Sheets of this kind, bonded into a stack about 50.8 mm long, form the stator core of an eight-pole servo motor for 5000 rpm, where the field alternates at 333 Hz. The stack is shrunk into an aluminium bore of 80 H6 and must hold up to 120 °C; a 3 mm pin stands 1.1 mm into that bore. Inside turns a rotor of 36.5 mm, whose magnets give about 0.9 T in the gap. Twelve coils, each of 72 turns of wire 0.68 mm over its enamel, are wound in place, one to a tooth, by a needle 1.8 mm wide. End caps locate by three pegs of up to 1.76 mm, 37.8 mm from the axis and 120 degrees apart. The yearly need is 1,450,000 sheets.

At 333 Hz eddy currents would heat thick sheet, so I take 0.35 mm M270-35A, 145 to the stack, from a progressive die.

- The outside is 80.15 mm, held between 80.11 and 80.205. The least interference, 0.091 mm, outlasts a rise of about 100 K.
- The 37.6 mm bore leaves 0.55 mm round the rotor.
- Each tooth gathers 9.8 mm of bore into a width of 6, so 0.9 T in the gap becomes about 1.5 T in the tooth. The yoke is 4.3 mm behind the middle of a slot and about 3.9 at its corners.
- The teeth have parallel sides, which keeps that flux density constant and gives the coils the rest.
- Slot mouths of 2.3 mm pass the needle with 0.25 on each side.
- The peg holes, 2 mm, lie behind teeth, clear of the slots.
- A notch 3.1 mm wide slides over the pin.

CAD program (CadQuery, mm):

```python
"""Lamination."""

from math import cos, radians, sin
import cadquery as cq

CORE_D = 80
STATOR_PIN = 3
STATOR_PIN_IN = 1.1
TEETH = 12
SHEET = 0.35
PITCH = 360 / TEETH
BORE_D, TOOTH_W, TIP_R, TIP_CORNER, SLOT_R, SLOT_MOUTH, SLOT_CORNER = 37.6, 6, 20.8, 0.6, 35.8, 2.3, 0.8
SHRINK, PEG_D, PEG_R = 0.15, 2, 37.8
CORE_NOTCH_W, CORE_NOTCH_DEPTH = STATOR_PIN + 0.1, STATOR_PIN_IN + 0.1


def polar(r, angle):
    return r * cos(radians(angle)), r * sin(radians(angle))


def both_halves(half):
    return [*half, *[(u, -v) for u, v in reversed(half)]]


def flank(along, off=0.0):
    """A point on a tooth's flank, or off it into the slot, in the slot's own frame."""
    half, w = radians(PITCH / 2), TOOTH_W / 2 + off
    return along * cos(half) + w * sin(half), along * sin(half) - w * cos(half)


def slot_corner(off=0.0):
    half = radians(PITCH / 2)
    return flank((SLOT_R - off - (TOOTH_W / 2 + off) * sin(half)) / cos(half), off)


MOUTH_CORNER = (BORE_D / 2 + 1, SLOT_MOUTH / 2)
SLOT = both_halves([(BORE_D / 2 - 1, SLOT_MOUTH / 2), MOUTH_CORNER, flank(TIP_R), slot_corner()])
PEGS = [polar(PEG_R, turn) for turn in (0, 120, 240)]


def toothed(outside, bore):
    slot = (
        cq.Workplane("XY")
        .polyline(SLOT)
        .close()
        .extrude(SHEET)
        .edges("|Z")
        .edges(">X")
        .fillet(SLOT_CORNER)
        .edges("|Z")
        .edges(">>X[2]")
        .fillet(TIP_CORNER)
    )
    ring = cq.Workplane("XY").circle(outside / 2).circle(bore / 2).extrude(SHEET)
    for i in range(TEETH):
        ring = ring.cut(slot.rotate((0, 0, 0), (0, 0, 1), PITCH * (i + 0.5)))
    return ring


sheet = (
    toothed(CORE_D + SHRINK, BORE_D)
    .pushPoints(PEGS)
    .circle(PEG_D / 2)
    .cutThruAll()
)

# slides over the housing's pin
notch = cq.Workplane("XY").box(CORE_NOTCH_W, 2 * CORE_NOTCH_DEPTH, 4 * SHEET).translate((0, -CORE_D / 2, 0))

result = sheet.cut(notch)
```
